A sprayer's trigger hinges on one pin, which the user must be able to push out for service. Take the outer face of the near cheek as zero and measure along the pin.

- **Near cheek:** 0 to 2.4 mm, hole 5.6 mm, with a keyway 1.5 mm wide that points up and reaches 3.45 mm from the axis.
- **Post of the valve body:** 2.65 to 15.55 mm, hole 5.6 mm.
- **Far cheek:** 15.8 to 18.2 mm, hole 4.7 mm.

The trigger presses down on the post with up to 150 N in a hard squeeze, shared by both cheeks, and swings 21° on it. The pin stays with the trigger. Assembly is by hand from the near side, without tools or loose fasteners. It works outdoors among dust and chemicals, for 30,000 squeezes. 300,000 a year.

A snap-in pin of acetal needs no clip, and acetal is both springy and good in a dry bearing. The shank is 5.3 mm across, with 0.3 mm of play in the post. It steps down to 4.5 mm for the far cheek, where half the load on the split halves gives 75 / (2.9 x 2.4) = 10.8 MPa.

The end is split by a 1.6 mm slot, 10 mm long, so its two barbed halves can close. Each half is as round as the hole that it passes, and catches by 0.4 mm behind the far cheek. The barb's back is sloped, so a firm push lets the pin out. That catch is small, so its hold needs testing.

The slot weakens the pin in one direction. A key under the 7.2 mm head fits the keyway and keeps the slot upright, in line with the load. The slot also lies along the draw of the two mould halves.

The model, in CadQuery:

```python
"""Pivot pin, along Z from the near cheek's outer face, with -Y up. The split barb passes the near cheek and the post freely, and snaps through the far cheek's smaller hole. Its sloped back lets it be pushed out again."""

import cadquery as cq

DRAFT = 0.6
RELIEF = 0.15  # the head's outer face falls away by this, to leave the mould
PLAY = 0.3  # the key ends this far short of the near cheek's inner face
LEVER_W = 18.2
LEVER_WALL = 2.4
PIN_HEAD_D, PIN_HEAD_H = 7.2, 1.3
PIN_D, PIN_NECK_D, PIN_BARB_L, PIN_BARB_H, PIN_SLOT_W, PIN_SLOT_L = 5.3, 4.5, 2.6, 0.5, 1.6, 10
KEY_W, KEY_R = 1.2, 3.3  # under the head: keeps the slot in line with the load


def turned(points):
    """A solid of revolution about Z from (r, z)."""
    return cq.Workplane("XZ").polyline(points).close().revolve(360, (0, 0), (0, 1))


r, neck, shank, grip = PIN_D / 2, PIN_NECK_D / 2, LEVER_W - LEVER_WALL - 0.2, LEVER_W + 0.1
tip, foot = grip + PIN_BARB_L, neck - PIN_BARB_H - 0.05
barb = turned([(0, grip), (foot, grip), (neck, grip + 0.45), (neck, grip + 0.8), (foot - 0.2, tip), (0, tip)])
pin = turned([(0, -PIN_HEAD_H), (PIN_HEAD_D / 2, RELIEF - PIN_HEAD_H), (PIN_HEAD_D / 2, 0), (r, 0), (r, shank - 0.6), (neck, shank), (neck, grip + 0.3),
              (0, grip + 0.3)])
pin = pin.edges("%CIRCLE").edges("<Z").fillet(0.6)
for side in (-1, 1):
    pin = pin.union(barb.translate((side * PIN_BARB_H, 0, 0)))  # each half is as round as the hole that it passes

# pointed key
key = (
    cq.Workplane("XZ")
    .polyline([(-KEY_W / 2, 0), (KEY_W / 2, 0), (KEY_W / 2, 1.4), (0.2, LEVER_WALL - PLAY), (-0.2, LEVER_WALL - PLAY), (-KEY_W / 2, 1.4)])
    .close()
    .extrude(KEY_R)
)
slot = (
    cq.Workplane("XZ")
    .center(0, tip)
    .slot2D(2 * PIN_SLOT_L, PIN_SLOT_W, 90)
    .extrude(PIN_D, both=True, taper=-DRAFT)
)

result = pin.union(key).cut(slot)
```
